Marker lights on a washing drone must be seen from the street, on all sides and in amber. This part covers a 33 mm wide, 170.8 mm long strip of LEDs. Its lower end slips over a 35.6 mm spigot, 10 mm long, on a mast. Two 2.9 mm screws hold it there from opposite sides, 5 mm above the lower edge, so that it comes off for work on the strip. A cap with the same spigot is bonded into the top, 175 mm up; one of the two kinds sits flush with a 40 mm outside. A wire on one cap can push sideways with 6 N, 11 mm above the top edge. It lives in sun and spray, and 120 are used each year.

The light must pass all round, and both ends are round plugs, so a length of clear-through amber tube does the job. Polycarbonate takes knocks better than acrylic and doesn't crack easily around screw holes. Plain polycarbonate yellows and turns brittle in the sun, so the tube must be of a UV-stabilised grade.

Stock tube, 40 mm with a 2 mm wall, is sawn to 175 mm. Its 36 mm bore fits the spigots with 0.2 mm a side and clears the strip's 33 mm width.

Two 3.2 mm holes, drilled in a jig, face each other 5 mm from the lower end. They leave 3.4 mm of material to the edge.

The wire's push gives 6 N x 186 mm = 1.1 N m at the foot. The section modulus is 2,160 mm³, so the stress is 0.5 MPa. The wall is set by handling and by the screws, not by this load.

The model, in build123d:

```python
"""Amber tube, lying along x with its lower end at x = 0."""

from build123d import *

amber_d = 40
amber_wall = 2
amber_l = 175
amber_screw_z = 5
DOWN = (Align.CENTER, Align.CENTER, Align.MAX)


def facing(origin, way):
    """A place on a face, looking out along way."""
    return Location(Plane(origin, z_dir=way))


def drill(d, depth):
    Cylinder(d / 2, depth, align=DOWN, mode=Mode.SUBTRACT)


def tube(d, wall, length):
    """Stock tube along x, from 0."""
    with BuildSketch(Plane.YZ) as section:
        Circle(d / 2)
        Circle(d / 2 - wall, mode=Mode.SUBTRACT)
    extrude(section.sketch, amount=length)


amber_holes = [(amber_screw_z, side, 3.2) for side in (-1, 1)]
d = amber_d
wall = amber_wall
length = amber_l
holes = amber_holes

with BuildPart() as piece:
    tube(d, wall, length)
    for x, side, hole in holes:
        with Locations(facing((x, 0, side * d / 2), (0, 0, side))):
            drill(hole, d / 4)

result = piece.part
```
